Under a robot's waist drive, 28 cables hang out of a turning tube and must be held still some way below, so that they twist over a known length. This part carries their clamp. Let the gear case's underside be z = 0. It has two M5 threads, 11 mm deep, at x = 45 and 65 mm, both at y = -19 mm. The clamp sits on a vertical face at y = 0, centred on x = 0 and z = -135 mm, and looks toward +y. Its two M4 screws are at x = ±24 mm, and its feet reach x = ±28.5 mm. The cables run vertically at y = 12 mm and may pull with 50 N. Above the clamp they bow, so x = -30 to +25 mm must stay free. The drive's motor hangs beside the clamp, with its flat side at x = -33 mm. It is dry indoors, and we build 40 a year.

The cables need the space straight above their clamp, so the bracket hangs beside them. A stem 40 mm wide starts at x = 35 mm, 10 mm clear of the bow. From its lower end an arm 24 mm high reaches back to x = -29 mm, 4 mm short of the motor, and carries the clamp. At the top, a 30 mm foot bends away from the clamp and takes the two M5 screws.

One 3 mm sheet of S235 does it all: laser-cut, bent once with a 3 mm inside radius, then zinc-plated. The M4 threads are tapped straight into the sheet, so nobody has to hold nuts under the robot.

The 50 N pull acts 31 mm from the foot's screws, which makes 1,550 N mm. Between the two 5.5 mm holes and the edges 29 mm of width remains, giving 36 MPa. The clamp also hangs 55 mm to one side of the screws, which twists the foot with about 23 MPa of shear. The steel yields at 235 MPa.

The model, in build123d:

```python
"""Clamp bracket. Hangs by its bent foot under the waist's gear case.
The origin is the clamp's centre on the sheet. Y points up, with the gear case's underside at y = 135, and the clamp looks toward -z."""

import math
from collections import namedtuple
from build123d import *

X, Y, Z = Vector(1, 0, 0), Vector(0, 1, 0), Vector(0, 0, 1)
Thread = namedtuple("Thread", "pitch clear head key")
Clamp = namedtuple("Clamp", "name lanes rows high span wall pitch bolt")
THREADS = {2.5: Thread(0.45, 2.9, 4.5, 2), 3: Thread(0.5, 3.4, 5.5, 2.5), 4: Thread(0.7, 4.5, 7, 3), 5: Thread(0.8, 5.5, 8.5, 4),
           6: Thread(1, 6.6, 10, 5), 8: Thread(1.25, 9, 13, 6), 10: Thread(1.5, 11, 16, 8), 12: Thread(1.75, 13.5, 18, 10),
           20: Thread(1.5, 20.5, 30, 10)}
PIN_SLOT = 1
WAIST_ROW = 5
WAIST_CLAMP = Clamp("Waist", 7, (-WAIST_ROW, WAIST_ROW), 12, 34, 3, 48, 4)
BRACKET_DROP = 135
BRACKET_ARM = (-29, 12)
BRACKET_STEM = (35, 75)
BRACKET_FOOT = 30
BRACKET_CORNER = 3
BRACKET_SCREWS = ((45, 19), (65, 19))
SHEET_T = 3


def frame(origin, z, x=None):
    return Location(Plane(origin, x_dir=x or (Y if abs(z.X) > 0.9 else X), z_dir=z))


def lift(at, z):
    return at * Pos(0, 0, z)


def flip(at, z=0):
    return at * Pos(0, 0, z) * Rot(180, 0, 0)


def ring(at, pcd, angles, start=0):
    """Places on a bolt circle: a count, or the angles."""
    angles = [start + k * 360 / angles for k in range(angles)] if isinstance(angles, int) else angles
    return [at * Rot(0, 0, a) * Pos(pcd / 2, 0, 0) for a in angles]


HERE = Location()


def spun(outline, at=HERE):
    """The solid of revolution of a closed outline of (radius, z)."""
    return Solid.revolve(Face(Wire.make_polygon([(r, 0, z) for r, z in outline])), 360, Axis.Z).moved(at * Rot(0, 0, 37))


def prism(outline, z0, z1, at=HERE):
    wire = outline if isinstance(outline, Wire) else Wire.make_polygon(outline)
    return Solid.extrude(Face(wire), Z * (z1 - z0)).moved(lift(at, z0))


def hull(circles, inset=0):
    """The outline that wraps circles (x, y, r), listed anticlockwise."""
    normals = [math.atan2(b[1] - a[1], b[0] - a[0]) - math.acos((a[2] - b[2]) / math.dist(a[:2], b[:2]))
               for a, b in zip(circles, (*circles[1:], circles[0]))]
    arcs = []
    for (x, y, r), start, end in zip(circles, (normals[-1], *normals), normals):
        turns = [start + f * ((end - start) % math.tau) for f in (0, 0.5, 1)]
        arcs.append([(x + (r - inset) * math.cos(t), y + (r - inset) * math.sin(t)) for t in turns])
    return Wire([e for a, b in zip(arcs, (*arcs[1:], arcs[0])) for e in (Edge.make_three_point_arc(*a), Edge.make_line(a[2], b[0]))])


Cut = namedtuple("Cut", "kind at d depth more", defaults=(0, 0, None))


def drilled(places, d, depth):
    return [Cut("drill", at, d, depth) for at in places]


def tapped(places, d, depth, through=False):
    return [Cut("tap", at, d, depth, through) for at in places]


def slot_outline(width):
    return hull([(side * PIN_SLOT / 2, 0, width / 2) for side in (1, -1)])


def pilot_hole(cut):
    """Diameter and full-diameter depth of the drill that goes before a tap or reamer."""
    if cut.kind == "tap":
        pitch = THREADS[cut.d].pitch
        return round(cut.d - pitch, 2), cut.depth + (3.6 if cut.more else 2) * pitch
    return cut.d - 0.2, cut.depth + (2 if cut.more else 1)


def full_depth(cut):
    """How far a tap or reamer goes: past the far side of a through hole."""
    return cut.depth + cut.more * (2 * THREADS[cut.d].pitch if cut.kind == "tap" else 1.2)


def cutter(cut):
    kind, at, d, depth, more = cut
    if kind == "face" and isinstance(d, tuple):
        return prism([(d[0], d[1]), (d[2], d[1]), (d[2], d[3]), (d[0], d[3])], 0, depth, at)
    if kind == "slot":
        return prism(slot_outline(d), -depth, 0.1, at)
    r = d / 2
    if kind == "ring":
        return spun([(more / 2, 0), (r, 0), (r, depth), (more / 2, depth)], at)
    if kind == "face":
        outline = [(r, depth), (r, 0)]
    elif kind == "back":
        outline = [(r, 0), (r, -depth)]
    elif kind == "bore" and more[1]:
        outline = [(r + more[1] + 0.1, 0.1), (r, -more[1]), (r, -depth)]
    elif kind in ("tap", "ream"):
        core, deep = pilot_hole(cut)
        full = full_depth(cut)
        return spun([(0, 0.1), (r, 0.1), (r, -full), (core / 2, -full), (core / 2, -deep), (0, -deep - 0.18 * core)], at)
    else:
        outline = [(r, 0.1), (r, -depth - (0.3 if kind == "drill" else 0))]
    return spun([(0, outline[0][1]), *outline, (0, outline[-1][1])], at)


def machine(cuts):
    add([cutter(cut) for cut in cuts], mode=Mode.SUBTRACT)


Flat = namedtuple("Flat", "outline corner thick holes windows cuts broken", defaults=((), (), (), ()))


def flat_sketch(f):
    with BuildSketch() as sketch:
        Polygon(*f.outline, align=None)
        fillet(sketch.vertices(), f.corner)
        for x, y, d in f.holes:
            with Locations((x, y)):
                Circle(d / 2, mode=Mode.SUBTRACT)
        for x, y, w, h, r in f.windows:
            with Locations((x, y)):
                RectangleRounded(w, h, r, mode=Mode.SUBTRACT)
    return sketch.sketch


def clamp_screws(c, at=HERE):
    return ring(at, c.pitch, 2)


BRACKET_HOLES = [frame((x, BRACKET_DROP - SHEET_T, z), -Y) for x, z in BRACKET_SCREWS]
BRACKET_THREADS = tapped(clamp_screws(WAIST_CLAMP, flip(HERE)), WAIST_CLAMP.bolt, SHEET_T, True)


def bracket_blank(length):
    """The stem, so long, with the arm that carries the clamp."""
    (tip, half), (near, far) = BRACKET_ARM, BRACKET_STEM
    return Flat([(tip, -half), (far, -half), (far, length), (near, length), (near, half), (tip, half)], BRACKET_CORNER, SHEET_T)


(near, far), knee = BRACKET_STEM, BRACKET_DROP - 2 * SHEET_T
with BuildPart() as bracket:
    extrude(flat_sketch(bracket_blank(BRACKET_DROP)), amount=SHEET_T, dir=Z)
    split(bisect_by=Plane.XZ.offset(-knee))
    with BuildSketch(Plane.YZ.offset(near)):
        with Locations((knee, 2 * SHEET_T)):
            Circle(2 * SHEET_T)
            Circle(SHEET_T, mode=Mode.SUBTRACT)
            Rectangle(2 * SHEET_T, 2 * SHEET_T, align=(Align.MIN, Align.MAX), mode=Mode.INTERSECT)
        with Locations((BRACKET_DROP, BRACKET_FOOT)):
            Rectangle(SHEET_T, BRACKET_FOOT - 2 * SHEET_T, align=Align.MAX)
    extrude(amount=far - near)
    fillet(bracket.edges().filter_by(Axis.Y).group_by(Axis.Z)[-1], BRACKET_CORNER)
    machine(drilled(BRACKET_HOLES, THREADS[5].clear, SHEET_T) + BRACKET_THREADS)

result = bracket.part
```
